- Passes end thrust between a worm gearbox's hollow output and the inner ring of the bearing beside it, on a common 20 mm stainless shaft.
- Datum: the gearbox output's end face, 35 mm across. The ring's face, 30 mm across, is 7 mm away.
- All three turn together at up to 100 rpm.
- From the datum, the first 6 mm of the gap lie inside a plate with a 45 mm bore, and the last 1 mm inside the bearing's fixed housing, with a 30.1 mm bore.
- Thrust: allow 1,000 N, for a knock on a paddle wheel.
- Splashed with lake water. Must slide on by hand.
- Quantity: 120 a year.

The thrust needs a solid path across the 7 mm gap. A plain ring, 6.5 mm long, goes in without being forced and takes up the thrust after 0.5 mm of movement.

The 20.2 mm bore slides over the shaft. The outside is 28 mm, smaller than both faces it meets, so it bears only on turning metal and stays well clear of the plate's bore, and about 1 mm clear of the housing's. The smaller, chamfered face has 252 mm², and 1,000 N presses on it with 4 MPa.

It is turned from 304 stainless bar, since it sits wet on a stainless shaft. Turning also gives two faces square to the bore; a skewed face would press on one side of the bearing ring. One outer edge has a 0.5 mm chamfer.

The part in CadQuery (millimetres):

```python
"""Shaft sleeve."""

import cadquery as cq

PLATE = 8
SPIGOT_H = 2
SLEEVE_D, SLEEVE_BORE, SLEEVE_L = 28, 20.2, PLATE - SPIGOT_H + 0.5  # between a bearing and its gearbox
SLEEVE_OUTLINE = [(SLEEVE_D - 1, SLEEVE_L), (SLEEVE_D, SLEEVE_L - 0.5), (SLEEVE_D, 0)]
profile = [(SLEEVE_BORE, SLEEVE_L), *SLEEVE_OUTLINE, (SLEEVE_BORE, 0)]

result = (
    cq.Workplane("XZ")
    .polyline([(d / 2, z) for d, z in profile])
    .close()
    .revolve(360, (0, 0, 0), (0, 1, 0))
)
```
